Carry a holding brake's torque, 51 Nm at most, from a friction disc to a motor shaft, while the disc stays free to shift a few tenths endwise.

Datum is the front face of a 48 mm collar on the shaft; forward is positive. Ahead of it the shaft has a ground steel seat, 42.04 across and 15 long. A key 8 wide and 14 long stands 3 mm out of that seat. The disc is aluminium with an internal involute spline: module 1.5, 40 teeth, 20 degrees, tips at 58, roots at 63.6, from 6.4 to 15.4. Its rear mouth is coned, from 64.6 across down to 58 over 1.5. A plate that doesn't turn starts at 16.6.

The disc is slid on from the front, unseen. Rattle at standstill spoils positioning, so rotary play should be near 0.1 degree. Hot, dry, 3,000 a year.

I shrink the hub onto the seat: a 42 bore on 42.04 gives about 40 MPa and some 160 Nm at a friction of 0.1, before the keyway's loss. The key is there in case the fit ever slips.

C45 is hard enough for the spline and grows with the shaft. The hub is turned from tube, hobbed, broached for the key, and ground in the bore.

The teeth reach 63 outside and 56.25 at the root. I thin them by 0.06 mm, which is 0.11 degrees of play. Behind them a boss of 54 lies below the root, so the hob runs out freely, and 5 mm of length brings the teeth under the disc. A 1.5 mm chamfer at the front centres the disc as it slides on.

About 5.6 mm of full tooth engages. The load there is 1,700 N over 40 teeth, some 3 MPa, which aluminium bears. Total length is 15, and 1.6 stays free to the plate.

CAD program (CadQuery, mm):

```python
"""Brake hub."""

from math import acos, cos, degrees, radians, sin, tan
import cadquery as cq

LEAD_IN = 0.5
SEAT_D = 42
KEY_W = 8
KEY_H = 7
KEY_DEPTH = 4
SPLINE_MODULE, SPLINE_TEETH, SPLINE_ANGLE, SPLINE_PLAY = 1.5, 40, 20, 0.06  # involute; the play is 0.11 degrees of the shaft
SPLINE_D = SPLINE_MODULE * SPLINE_TEETH
HUB_D, HUB_ROOT_D, HUB_L, HUB_LEAD = SPLINE_D + 2 * SPLINE_MODULE, SPLINE_D - 2.5 * SPLINE_MODULE, 15, 1.5
HUB_BOSS_D, HUB_BOSS_L = 54, 5


def polar(r, angle):
    return r * cos(radians(angle)), r * sin(radians(angle))


def half_section(points):
    """A sketch of (diameter, z) points, to be revolved about z."""
    return cq.Workplane("XZ").polyline([(d / 2, z) for d, z in points]).close()


def spline_teeth(root_d, tip_d, play=0):
    """For each tooth of the hub's spline: root, pitch point and tip of one flank, then back down the other."""
    base_d = SPLINE_D * cos(radians(SPLINE_ANGLE))

    def involute(d):
        pressure = acos(min(base_d / d, 1))
        return degrees(tan(pressure) - pressure)

    flank = [(d / 2, 90 / SPLINE_TEETH - degrees(play / SPLINE_D) + involute(SPLINE_D) - involute(d)) for d in (root_d, SPLINE_D, tip_d)]
    tooth = [(r, -half) for r, half in flank] + flank[::-1]
    return [[polar(r, half + 360 * k / SPLINE_TEETH) for r, half in tooth] for k in range(SPLINE_TEETH)]


def spline_section(root_d, tip_d, play=0):
    teeth = spline_teeth(root_d, tip_d, play)
    sketch = cq.Workplane("XY").moveTo(*teeth[0][0])
    for tooth, following in zip(teeth, teeth[1:] + teeth[:1]):
        sketch = (
            sketch.threePointArc(tooth[1], tooth[2])
            .lineTo(*tooth[3])
            .threePointArc(tooth[4], tooth[5])
        )
        if following is not teeth[0]:
            sketch = sketch.lineTo(*following[0])
    return sketch.close()


KEYWAY_TO = SEAT_D / 2 - KEY_DEPTH + KEY_H + 0.3

c = LEAD_IN
hub = half_section([(SEAT_D + 2 * c, 0), (HUB_BOSS_D, 0), (HUB_BOSS_D, HUB_BOSS_L), (HUB_D, HUB_BOSS_L), (HUB_D, HUB_L - HUB_LEAD),
                    (HUB_D - 2 * HUB_LEAD, HUB_L), (SEAT_D, HUB_L), (SEAT_D, c)]).revolve(360, (0, 0), (0, 1))
hub = hub.intersect(spline_section(HUB_ROOT_D, HUB_D + 2 * c, SPLINE_PLAY).extrude(HUB_L))
hub = hub.cut(cq.Workplane("XY").box(KEYWAY_TO, KEY_W, HUB_L, centered=(False, True, False)))

result = hub
```
